- The job: shut off the front of a drone's hull and carry its removable bow cap.
- Datum: x from the stern, y to port, z up from the widest line. The joint is at x = 3,880, where the hull is 182 mm in half beam, 81 deep and 82 high, a full oval. At x = 4,040 it is 120, 46 and 46.
- Aft of the joint: 2.5 mm skins, and two walls at y = ±80 to ±84 that end at x = 3,880.
- Ahead: a cap with a 2.3 mm wall, held by four 4.2 mm tapping screws at x = 3,893, y = ±125, top and bottom.
- The foredeck hatch ends at the joint. Its seal needs a face 6.2 mm under the outer skin, and its two M4 screws stand at x = 3,871, y = ±28.
- A foam block 70 mm high, centred on z = 0, sits ahead of the joint.
- Pressure: 0.05 bar either way. Sea water. 20 a year.

One piece has to follow a double-curved skin on both sides of a joint, close the hull and hold screws. Machined or moulded it would be slow or need a tool, so at 20 a year it is printed in PA12 powder.

A lip 5.9 mm thick reaches 26 mm each way from the joint. The aft half is bonded into the skins and the cap slides over the forward half. The lip is interrupted at the two walls, which run through to the 4 mm end plate. Between them the plate spans 160 mm: 0.5 × 0.005 MPa × 160² / 4² = 4 MPa.

Bosses under the lip give the four cap screws more thread. On top, between the walls, a land 11.3 mm thick takes the lip's place. It carries the hatch seal at the asked depth, with two 5.6 mm holes for M4 inserts.

Two ribs, 10 mm thick and 71 mm apart, stiffen the plate and hold the foam block between them.

The part in CadQuery (millimetres):

```python
"""Bow frame."""

import math
from functools import cache
import cadquery as cq

LENGTH = 4140
HULL_ROWS = [  # x, half beam, depth, height
    (0, 20, 4, 4), (30, 118, 27, 28), (100, 186, 52, 54), (200, 228, 74, 77), (500, 276, 106, 116),
    (1200, 324, 146, 166), (2100, 338, 168, 188), (2800, 318, 170, 182), (3400, 264, 140, 146),
    (3880, 182, 81, 82), (4040, 120, 46, 46), (4110, 68, 23, 23), (LENGTH, 12, 4, 4)]
FULLNESS = 2.4
SHELL = 2.5
BOND = 0.2  # glue line
BOW_JOINT = 3880
TROUGH = 80
WALL = 4
WALL_OUT = TROUGH + WALL
LIP, LIP_THICK, CAP_END, SILL, SILL_THICK = 26, 6, 4, 42, 10  # the end frames, which are the caps' spigots
INSERT_HOLE = 5.6
RAIL_DEPTH = 15  # under the foredeck hatch
DECK_GAP = 3.7
BOW_LAND = 18
NOSE_FLOAT = (BOW_JOINT + CAP_END, 4055, 70)
X = cq.Vector(1, 0, 0)
SIDES = (1, -1)  # port, starboard


def polar(radius, angle):
    return radius * math.cos(math.radians(angle)), radius * math.sin(math.radians(angle))


def pierce(body, places, d, reach):
    """Holes square to a curved skin."""
    for place in places:
        body = body.cut(cq.Workplane(place).cylinder(2 * reach, d / 2))
    return body


def run(x):
    """Stations crowd towards the round ends."""
    return math.acos(1 - 2 * min(max(x, 0), LENGTH) / LENGTH)


def stations(x0, x1, count):
    return [LENGTH / 2 * (1 - math.cos(run(x0) + (run(x1) - run(x0)) * k / count)) for k in range(count + 1)]


@cache
def batten(column):
    """The slopes of a batten that is sprung through one column of the rows."""
    steps = [run(b[0]) - run(a[0]) for a, b in zip(HULL_ROWS, HULL_ROWS[1:])]
    rates = [(b[column] - a[column]) / h for a, b, h in zip(HULL_ROWS, HULL_ROWS[1:], steps)]
    slopes = rates[:1] + rates
    for _ in range(30):
        for k in range(1, len(steps)):
            before, after = steps[k - 1:k + 1]
            slopes[k] = (after * (3 * rates[k - 1] - slopes[k - 1]) + before * (3 * rates[k] - slopes[k + 1])) / (2 * (before + after))
    return slopes


@cache
def lines(x):
    """Half beam, depth and height at x."""
    k = max(sum(row[0] < x for row in HULL_ROWS[:-1]) - 1, 0)
    a, b = HULL_ROWS[k:k + 2]
    h = run(b[0]) - run(a[0])
    t = (run(x) - run(a[0])) / h
    return [(1 - t) ** 2 * ((1 + 2 * t) * a[c] + t * h * batten(c)[k]) + t * t * ((3 - 2 * t) * b[c] + (t - 1) * h * batten(c)[k + 1]) for c in (1, 2, 3)]


def outside(x, angle):
    half, low, high = lines(x)
    c, s = polar(1, angle)
    r = (abs(c) ** FULLNESS + abs(s) ** FULLNESS) ** (-1 / FULLNESS)
    return cq.Vector(x, half * r * c, ((high + low) + (high - low) * r * s) / 2 * r * s)


def normal(x, angle):
    return (outside(x, angle + 0.1) - outside(x, angle - 0.1)).cross(outside(x + 1, angle) - outside(x - 1, angle)).normalized()


def skin(x, angle, inset=0):
    """A point of the section at x, inset under the outer face; angle 0 is to port, 90 on top."""
    if not inset:
        return outside(x, angle)
    n = normal(x, angle)
    return outside(x, angle) - cq.Vector(0, n.y, n.z) * (inset / (n.y ** 2 + n.z ** 2))


@cache
def angle_at(x, y, up, inset=0):
    """Where the deck (up = 1) or the bottom (up = -1) crosses y."""
    angle = up * math.degrees(math.acos(y / lines(x)[0]))
    for _ in range(6):
        angle -= (skin(x, angle, inset).y - y) * 0.2 / (outside(x, angle + 0.1).y - outside(x, angle - 0.1).y)
    return angle


def on_skin(x, y, up=1):
    """A place on the outer face, z pointing out and x forward."""
    angle = angle_at(x, y, up)
    n = normal(x, angle)
    return cq.Plane(outside(x, angle), X - n * n.x, n)


def girth(x, start, end, inset, count):
    a, b = angle_at(x, *start, inset), angle_at(x, *end, inset)
    return cq.Edge.makeSpline([skin(x, a + (b - a) * k / count, inset) for k in range(count + 1)], parameters=list(range(count + 1)))


def panel(x0, x1, start, end, count, outer, inner, rows):
    """A stretch of the skin between two lengthwise edges, each given as (y, up)."""
    sections = []
    for x in stations(x0, x1, rows):
        a, b = girth(x, start, end, outer, count), girth(x, start, end, inner, count)
        sections.append(cq.Wire.assembleEdges([
            a, cq.Edge.makeLine(a.endPoint(), b.endPoint()),
            b, cq.Edge.makeLine(b.startPoint(), a.startPoint())]))
    return cq.Solid.makeLoft(sections)


def hull_body(x0, x1, inset=0):
    ring = lambda x: cq.Edge.makeSpline([skin(x, a, inset) for a in range(-90, 270, 10)], periodic=True, parameters=list(range(37)))
    return cq.Solid.makeLoft([cq.Wire.assembleEdges([ring(x)]) for x in stations(x0, x1, 16)])


BOW_SCREWS = [on_skin(BOW_JOINT + LIP / 2, side * 125, up) for side in SIDES for up in SIDES]
LAND_HOLES = [on_skin(BOW_JOINT - BOW_LAND / 2, side * 28) for side in SIDES]


def end_frame(joint, screws):
    """Bonded into the shells by half of its lips; the cap slides over the other half."""
    lip = panel(joint - LIP, joint + LIP, (WALL_OUT + BOND, -1), (WALL_OUT + BOND, 1), 14, SHELL + BOND / 2, SHELL + LIP_THICK, 4)
    body = cq.Workplane(obj=hull_body(joint, joint + CAP_END, SHELL + 2))
    body = body.union(lip).union(lip.mirror("XZ"))
    for place in screws:
        body = body.union(cq.Workplane(place).workplane(offset=-10).cylinder(8, 6))
    return pierce(body, screws, 3.3, 15)


ring = (
    end_frame(BOW_JOINT, BOW_SCREWS)
    .union(panel(BOW_JOINT - LIP, BOW_JOINT + LIP, (TROUGH - BOND, -1), (BOND - TROUGH, -1), 6, SHELL + BOND / 2, SHELL + LIP_THICK, 4))
    .union(panel(BOW_JOINT - BOW_LAND, BOW_JOINT + CAP_END / 2, (TROUGH - BOND, 1), (BOND - TROUGH, 1), 6, SHELL + DECK_GAP, SHELL + RAIL_DEPTH, 4))
)
ring = pierce(ring, LAND_HOLES, INSERT_HOLE, RAIL_DEPTH + 8)
for z in (NOSE_FLOAT[2] / 2 + 0.5, -NOSE_FLOAT[2] / 2 - 0.5 - SILL_THICK):  # two ribs, with the nose float between them
    ring = ring.union(
        cq.Workplane("XY", origin=(0, 0, z))
        .polyline([(BOW_JOINT, -144), (BOW_JOINT + SILL, -110), (BOW_JOINT + SILL, 110), (BOW_JOINT, 144)])
        .close()
        .extrude(SILL_THICK)
    )

result = ring
```
